This carrier holds a freely turning front wheel and steers it about two ball joints. Datums are the axle and the upright steering axis, which cross.

Two 25 x 42 x 9 mm bearings lie on the axle, the first from 16 mm outboard of the steering axis and the second ending at 48; a hub flange turns 55 mm out. The ball joints' M8 studs seat 28 mm above and below the axle and need nuts.

A steering arm reaches backward. Its tongue, 13.96 mm high, is centred 12 mm above the axle and seats 38 mm behind it, with M8 screws 23.5 and 44.5 mm outboard. A kerb strike twists the tongue with 46 N m. The lower joint pulls downward with 670 N.

The wheel turns up to 29.5 degrees, close over a suspension arm when it hangs. Both sides of the vehicle need one, 400 a year altogether, for wet and gritty use.

Bearings, studs and steering arm must stay true to each other, so I mill one block of 7075-T6: 84 x 56 mm and 41 mm wide along the axle. The 42 mm bore is cut from outside down to a 38 mm shoulder, and a groove for a circlip keeps the bearings in.

Two lugs, 24 x 10 mm, reach inboard to the studs, with 36 mm between them for the nuts. The lower one bears 670 x 13/(24 x 10²/6) = 22 MPa where it meets the block. Its corners would foul the suspension arm at full lock, so all the lugs' tips have 7 mm chamfers.

The screws' friction alone could barely hold the steering twist. A slot 14 mm high and 4 deep takes the tongue, and its walls bear about 43 MPa over 40 mm. Both flanks have the slot and two M8 threads, so the same piece serves left and right.

CAD program (OpenSCAD, mm):

```openscad
// Knuckle. The same piece for both sides: each flank is slotted and tapped for a steering arm.
//
// z runs outward along the axle from the vehicle's centre plane, y points up from the axle, and the steering axis
// lies at z = 241, which is OUTER_Y. Names in _Y are distances along this z; those in _Z are heights above the ground.

$fn = 96;
eps = 0.01;

AXLE_Z = 162;
OUTER_Y = 241;
CARRIER_Y = [254, 295];
BEARING_Y = 257;
BEARING_W = 9;
BEARING_GAP = 14;
BEARING_D = 42;
SHOULDER_D = 38;
CLIP_D = 44.5;
CLIP_W = 1.85;
CLIP_Y = BEARING_Y + 2 * BEARING_W + BEARING_GAP;
KNUCKLE_W = 84;
KNUCKLE_H = 56;
LUG_W = 24;
LUG_T = 10;
LUG_TIP = 10.5;
LUG_CHAMFER = 7;  // a lug's corners clear the lower wishbone when a hanging wheel is at full lock
STEER_ARM_Z = 174;
STEER_SCREW_Y = [264.5, 285.5];
ARM_SLOT_W = 14;
ARM_SLOT_DEPTH = 4;
ARM_THREAD_L = 14;
ARM_SEAT_X = KNUCKLE_W / 2 - ARM_SLOT_DEPTH;
PITCH = 1.25;
ARM_SLOT_AT = STEER_ARM_Z - AXLE_Z;

// A blind tapped hole along z: the thread at its major diameter, then the tap drill's run-out and cone.
module tapped(size, depth) {
    r = size / 2;
    core = (size - PITCH) / 2;
    end = depth + 2 * PITCH;
    rotate_extrude()
        polygon([[0, -eps], [r, -eps], [r, depth], [core, depth], [core, end], [0, end + 0.6 * core]]);
}

module bearing_seat() {
    r = BEARING_D / 2;
    y0 = CARRIER_Y[0];
    y1 = CARRIER_Y[1];
    rotate_extrude()
        polygon([
            [0, y0 - eps], [SHOULDER_D / 2, y0 - eps], [SHOULDER_D / 2, BEARING_Y],
            [r, BEARING_Y], [r, CLIP_Y],
            [CLIP_D / 2, CLIP_Y], [CLIP_D / 2, CLIP_Y + CLIP_W], [r, CLIP_Y + CLIP_W],
            [r, y1 - 0.8], [r + 0.8, y1], [r + 0.8, y1 + eps], [0, y1 + eps]
        ]);
}

module knuckle_outline() {
    offset(r = 3)
        square([KNUCKLE_W - 6, KNUCKLE_H - 6], center = true);
}

module carrier() {
    length = CARRIER_Y[1] - CARRIER_Y[0];
    difference() {
        translate([0, 0, CARRIER_Y[0]])
            linear_extrude(length)
                knuckle_outline();
        bearing_seat();
        for (s = [-1, 1]) {
            translate([s * KNUCKLE_W / 2, ARM_SLOT_AT, CARRIER_Y[0] + length / 2])
                cube([2 * ARM_SLOT_DEPTH, ARM_SLOT_W, length + 2 * eps], center = true);
            for (y = STEER_SCREW_Y)
                translate([s * ARM_SEAT_X, ARM_SLOT_AT, y])
                    rotate([0, -s * 90, 0])
                        tapped(8, ARM_THREAD_L);
        }
    }
}

module lugs() {
    w = LUG_W / 2;
    tip = OUTER_Y - LUG_TIP;
    top = CARRIER_Y[0];
    difference() {
        // The inner edges of the lugs reach under the bearing shoulder.
        for (y = [KNUCKLE_H / 2, LUG_T - KNUCKLE_H / 2])
            translate([0, y, 0])
                rotate([90, 0, 0])
                    linear_extrude(LUG_T)
                        polygon([
                            [-w + LUG_CHAMFER, tip], [w - LUG_CHAMFER, tip], [w, tip + LUG_CHAMFER],
                            [w, top], [-w, top], [-w, tip + LUG_CHAMFER]
                        ]);
        translate([0, 0, OUTER_Y])
            rotate([90, 0, 0])
                cylinder(d = 8.1, h = KNUCKLE_H + 2 * eps, center = true);
    }
}

union() {
    carrier();
    lugs();
}
```
